This part closes the oil-filled thruster of an underwater vehicle and holds its shaft seal. Datum: end face of the motor can, x = 0, x aft.

- **Can:** bore 47 mm, with the bearings' outer face at x = -6. Four M4 threads at radius 38: top, bottom and sides.
- **Lock nut on the shaft:** 32 mm across, x = -6 to 0.
- **Shaft:** 18 mm. Seal: 18 x 30 x 7 mm, pressed in from aft.
- **Seal retainer:** bears at x = 39, outer radius 54, with a 30 mm spigot 1.9 mm long. Four M4 screws at radius 32, at 45° between the others.
- **Fairing ahead:** outer radius 66 at x = 0.

The oil is kept about 0.2 bar above the sea, so the housing carries little pressure. Air must be bled from its top with the thruster level, through an M6 screw reached from outside. Sea water outside; 12 a year.

Everything here is round about the shaft, so I turn it from 6061-T6 at both ends and then drill it. The outside tapers from radius 66 to 54 and carries on the tail's line.

A 5.9 mm spigot with a 1.5 mm O-ring enters the can and stops 0.1 mm short of the bearings. Its 39 mm bore clears the lock nut. The seal's seat is 9 mm deep, which leaves 2 mm behind the 7 mm seal for the retainer's spigot.

The four screws to the can sit in deep counterbores with 16 mm under their heads, so short screws serve and the retainer covers them.

The bleed port can't be at the very top, where a screw passes. It is turned 22°, midway between that screw and the next thread. There its upper edge lies 0.6 mm below the top of the bore, so a small bubble stays behind.

The model, in FreeCAD:

```python
"""Seal housing."""

import FreeCAD as App
import Part
from FreeCAD import Vector

FIN_RING_X = 3888
FIN_AFT_FACE = 106
CAN_X = FIN_RING_X + FIN_AFT_FACE
SEAL_RING_X = 4098
RETAINER_X = 4137
CONE_R = {SEAL_RING_X: 66, RETAINER_X: 54}
CAN_L = SEAL_RING_X - CAN_X
THRUST_BEARING = (20, 47, 14)
THRUST_X = 70
PROP_SEAL = (18, 30, 7)
BLEED_X, BLEED_R, BLEED_ANGLE = 15, 53, 22
SEAL_CORD, SEAL_RING_GROOVE = 1.5, -4
SEAL_SCREW_R = 38
RETAINER_SCREW_R = 32
PITCH = {3: 0.5, 4: 0.7, 5: 0.8, 6: 1, 8: 1.25, 10: 1.5, 12: 1.75}
CLEAR = {3: 3.4, 4: 4.5, 5: 5.5, 6: 6.6, 8: 9, 10: 11}


def axial(x, r, angles):
    """Places on a bolt circle at x; their Z points aft."""
    aft = App.Placement(Vector(x, 0, r), App.Rotation(Vector(0, 1, 0), 90))
    return [App.Placement(Vector(), App.Rotation(Vector(1, 0, 0), a)) * aft for a in angles]


def radial(x, r, angles):
    out = App.Placement(Vector(x, 0, r), App.Rotation())
    return [App.Placement(Vector(), App.Rotation(Vector(1, 0, 0), a)) * out for a in angles]


def holes(body, places, d, depth, above=0):
    drill = Part.makeCylinder(d / 2, depth + above, Vector(0, 0, -depth))
    return body.cut([drill.transformed(p.toMatrix()) for p in places])


def tapped(body, places, d, depth):
    """Blind threads, drilled three pitches deeper."""
    body = holes(body, places, d, depth)
    return holes(body, places, d - PITCH[d], depth + 3 * PITCH[d])


def section(outside, inside):
    """The half section of a turned piece."""
    points = [Vector(x, r, 0) for x, r in inside + outside[::-1]]
    return Part.Face(Part.makePolygon(points + points[:1]))


def ring_groove(x, r, cord):
    """An O-ring groove that squeezes the cord by 20%."""
    width, root = round(4 * cord / 3, 1), round(r + 0.05 - 0.8 * cord, 2)
    return [(x, r), (x, root), (x + width, root), (x + width, r)]


THRUST_END = THRUST_X + 2 * THRUST_BEARING[2]
THRUST_R = THRUST_BEARING[1] / 2
SEAL_RING_L, SEAL_SPIGOT_L, SEAL_R = RETAINER_X - SEAL_RING_X, CAN_L - THRUST_END - 0.1, PROP_SEAL[1] / 2
SEAL_SEAT_X = SEAL_RING_L - PROP_SEAL[2] - 2
SEAL_RING = [(-SEAL_SPIGOT_L, THRUST_R - 0.5), (0.5 - SEAL_SPIGOT_L, THRUST_R - 0.03), *ring_groove(SEAL_RING_GROOVE, THRUST_R - 0.03, SEAL_CORD),
             (0, THRUST_R - 0.03),
             (0, CONE_R[SEAL_RING_X] - 0.5), (0.5, CONE_R[SEAL_RING_X]), (SEAL_RING_L, CONE_R[RETAINER_X])], [
    (-SEAL_SPIGOT_L, 19.5), (SEAL_SEAT_X - 6, 19.5), (SEAL_SEAT_X - 6, 12), (SEAL_SEAT_X, 12), (SEAL_SEAT_X, SEAL_R), (SEAL_RING_L - 1, SEAL_R),
    (SEAL_RING_L, SEAL_R + 0.4)]
SEAL_RING_HOLES, SEAL_RING_THREADS = axial(SEAL_RING_L, SEAL_SCREW_R, range(0, 360, 90)), axial(SEAL_RING_L, RETAINER_SCREW_R, range(45, 360, 90))
BLEED_PORT, BLEED_HOLE = radial(BLEED_X, BLEED_R, [BLEED_ANGLE]), (11, 10, 35)  # seat across; thread and hole deep
GRIP = 16  # under the heads of the seal housing's and the retainer's screws

turned = section(*SEAL_RING).revolve(Vector(0, 0, 0), Vector(1, 0, 0), 360)
housing = Part.makeSolid(turned.Shells[0])
housing = holes(housing, SEAL_RING_HOLES, CLEAR[4], SEAL_RING_L)
housing = holes(housing, SEAL_RING_HOLES, 8, SEAL_RING_L - GRIP)
housing = tapped(housing, SEAL_RING_THREADS, 4, 12)
housing = holes(housing, BLEED_PORT, BLEED_HOLE[0], 0, 12)
housing = holes(housing, BLEED_PORT, 6, BLEED_HOLE[1])
housing = holes(housing, BLEED_PORT, 6 - PITCH[6], BLEED_HOLE[2])

result = housing
Part.show(result)
```
